The left wall of a floor-standing 75 kVA dry-type transformer also carries half its weight when it hangs from a sling. Datum: middle of the outer face's lower edge; x inward, y to the rear, z up, in mm.

- Floor: 12 mm anchors at x 28, y ±209.
- Tray, 473 deep: 1/4-20 screws from front and rear at x 20, z 73.
- Rail inside: M10 carriage bolts at y ±190, z 268; load 1,180 N.
- Lifting plate inside: M10 carriage bolts at y ±128, z 889. Its 38 mm eye at z 933 takes a shackle and 1,470 N upward.
- Front and rear panels: seats at y ±239; 1/4-20 screws at x 20, z 116, 471 and 826.
- Cover: rests at z 995.5; 1/4-20 screws at y ±173, z 978.
- Panels and cover are removed from outside.
- Indoors, up to 40 °C, under dripping pipes.
- 3,000 a year.

This wall has to be frame, foot and lifting member at once. One 2 mm sheet of DC01, turret-punched, folded and powder coated, does it: 38 mm posts take the panels and a 46 mm foot takes the anchors. Reliefs 3 mm wide part the foot's fold from the posts.

Each lifting bolt brings 1,470 / 2 = 735 N. On a 10 mm bolt neck that is 735 / (10 × 2) = 37 MPa, low for this steel. The hole round the eye is 40 mm, 1 mm clear of the plate's all round, so the shackle pulls on the plate and not on the thin sheet.

Square 11 mm holes hold the carriage bolts' necks, so nuts are tightened from inside alone.

Panel and cover screws form their thread in 5.5 mm pilots with collars drawn 1.5 mm inward. That gives 3.5 / 1.27 = 2.75 turns, where flat sheet gives 1.6. At the tray screws the posts are embossed 0.5 mm inward, to meet the tray across its play.

The model, in build123d:

```python
"""Left side. The origin is the brief's datum, but x points outward, so that the inside lies toward -x, and y points to the front."""

from build123d import *

WIDTH, DEPTH, HEIGHT = 660, 478, 997
SIDE_T = 2
PANEL_T = 1.5
SIDE_H = HEIGHT - PANEL_T
POST_W = 38
RELIEF_D = 3  # at the ends of the foot
FOOT_W, FOOT_L, ANCHOR_D, ANCHOR_X, ANCHOR_Y = 46, 460, 14, 302, 209
COVER_SCREW_Y, COVER_SCREW_Z = 173, 978
SCREW_X, PANEL_SCREW_Z = 310, (116, 471, 826)
SCREW_PILOT = 5.5
SCREW_CLEAR = 8
COLLAR_D, COLLAR_H = SCREW_PILOT + SIDE_T, 1.5  # drawn inward round each pilot hole, for 2.75 turns of thread
TRAY_SCREW_Z = 73
TRAY_GAP, SEAT_D = 0.5, 15  # the tray has play all round, and its lips spring in between seats embossed in the posts
RAIL_BOLT_Y, RAIL_Z = 190, 268
LIFT_BOLT_Y = 128
LIFT_BOLT_Z = 889
EYE_Z = 933
EYE_HOLE = 40
NECK_HOLE = 11  # square, for the neck of an ISO 8678 M10 carriage bolt
ON_FLOOR = (Align.CENTER, Align.CENTER, Align.MIN)
BOTH = (-1, 1)
LEFT = (-1, 0, 0)


def bent(path, thickness, radius=None):
    """The edge view of a bent sheet or bar whose middle line runs through path."""
    with BuildSketch() as section:
        with BuildLine():
            FilletPolyline(*path, radius=(radius or thickness) + thickness / 2)
        trace(line_width=thickness)
    return section.sketch


holes = ()

t, post_y, corner = SIDE_T, DEPTH / 2 - SIDE_T / 2, 2 * SIDE_T
with BuildPart() as side:
    with BuildSketch():
        add(bent([(-POST_W, -post_y), (-t / 2, -post_y), (-t / 2, post_y), (-POST_W, post_y)], t))
    extrude(amount=SIDE_H)
    with BuildSketch(Plane.YZ):  # room for the foot's bend, with a relief at each end
        Rectangle(FOOT_L + RELIEF_D, 2 * corner)
        with GridLocations(FOOT_L + RELIEF_D, 0, 2, 1):
            SlotCenterToCenter(2 * corner, RELIEF_D, rotation=90)
    extrude(amount=-t, mode=Mode.SUBTRACT)
    with BuildSketch(Plane.XZ):
        add(bent([(-t / 2, 2 * corner), (-t / 2, t / 2), (-FOOT_W, t / 2)], t))
    extrude(amount=FOOT_L / 2, both=True)
    with BuildSketch():
        with Locations([(ANCHOR_X - WIDTH / 2, s * ANCHOR_Y) for s in BOTH]):
            Circle(ANCHOR_D / 2)
    extrude(amount=t, mode=Mode.SUBTRACT)
    with Locations([Plane((SCREW_X - WIDTH / 2, s * DEPTH / 2, TRAY_SCREW_Z), z_dir=(0, -s, 0)) for s in BOTH]):
        for rise, mode in ((t, Mode.ADD), (0, Mode.SUBTRACT)):
            with Locations((0, 0, rise)):
                Cone(SEAT_D / 2 + TRAY_GAP, SEAT_D / 2, TRAY_GAP, align=ON_FLOOR, mode=mode)
        Hole(SCREW_CLEAR / 2, t + TRAY_GAP)
    with BuildSketch(Plane.YZ):
        with Locations([(s * y, z) for s in BOTH for y, z in ((RAIL_BOLT_Y, RAIL_Z), (LIFT_BOLT_Y, LIFT_BOLT_Z))]):
            Rectangle(NECK_HOLE, NECK_HOLE)
        for y, z, d in ((0, EYE_Z, EYE_HOLE), *holes):
            with Locations((y, z)):
                Circle(d / 2)
    extrude(amount=-t, mode=Mode.SUBTRACT)
    in_posts = [Plane((SCREW_X - WIDTH / 2, s * (DEPTH / 2 - t), z), z_dir=(0, -s, 0)) for s in BOTH for z in PANEL_SCREW_Z]
    under_cover = [Plane((-t, s * COVER_SCREW_Y, COVER_SCREW_Z), z_dir=LEFT) for s in BOTH]
    with Locations(*in_posts, *under_cover):
        Cylinder(COLLAR_D / 2, COLLAR_H, align=ON_FLOOR)
        Hole(SCREW_PILOT / 2, t)

result = side.part
```
